Brackets are clamped to the back of a telescopic rack slide by M5 screws put in from inside the slide, where the moving members pass close over them.

- Clamped stack: the slide's 1.21 mm sheet with a 5.3 mm square hole, a 1.52 mm bracket with a 5.5 mm hole or slot, and a serrated flange nut 5 mm high.
- Headroom inside the slide: 1.69 mm above the sheet.
- The screw is reached through a 9.5 mm hole.
- The nut is tightened from outside with one spanner while the head is covered. Until the nut has started, the screw must be held in its hole from inside.
- Load: up to 600 N across the screw.
- Corrosion protection for indoor use.
- 80,000 a year.

Headroom decides this screw: the head may be no higher than 1.69 mm, so I make it 1.5 mm. At 9 mm across it passes the 9.5 mm access hole.

A square neck, 5.1 mm wide, sits in the 5.3 mm hole and stops the screw turning, so one spanner on the nut is enough. The neck is 1 mm long, shorter than the 1.21 mm sheet, so the nut pulls the head down onto the sheet and not the neck onto the bracket.

A 3 mm hexagon socket, 2 mm deep, takes a key that holds the screw in place while the nut is started. The shank is 10 mm long; after 7.7 mm of sheet and nut, 2.3 mm stands out.

At 80,000 a year it is cold headed from 23MnB4, thread rolled, hardened to class 8.8 and zinc plated. Across an M5 thread's 14 mm², 600 N is only about 43 MPa.

The part in CadQuery (millimetres):

```python
"""Slide screw. No standard bolt has a square neck and a head that fits the 1.69 mm of headroom above the slide's sheet."""

import cadquery as cq

SCREW_D = 5
SCREW_L = 10
SCREW_HEAD_D = 9
SCREW_HEAD_H = 1.5
SCREW_EDGE = 0.5
NECK_W, NECK_L = 5.1, 1
SOCKET, SOCKET_DEEP = 3, 2  # a key holds the screw in its hole while the nut is started

head = cq.Workplane("XY").circle(SCREW_HEAD_D / 2).extrude(SCREW_HEAD_H)
shank = cq.Workplane("XY").circle(SCREW_D / 2).extrude(-SCREW_L)
neck = cq.Workplane("XY").rect(NECK_W, NECK_W).extrude(-NECK_L)
socket = (
    cq.Workplane("XY", origin=(0, 0, SCREW_HEAD_H))
    .polygon(6, SOCKET, circumscribed=True)
    .extrude(-SOCKET_DEEP)
    .rotate((0, 0, 0), (0, 0, 1), 30)
)

screw = (
    head.union(shank)
    .edges("<Z or >Z")
    .chamfer(SCREW_EDGE)
    .union(neck)
    .cut(socket)
)

result = screw
```
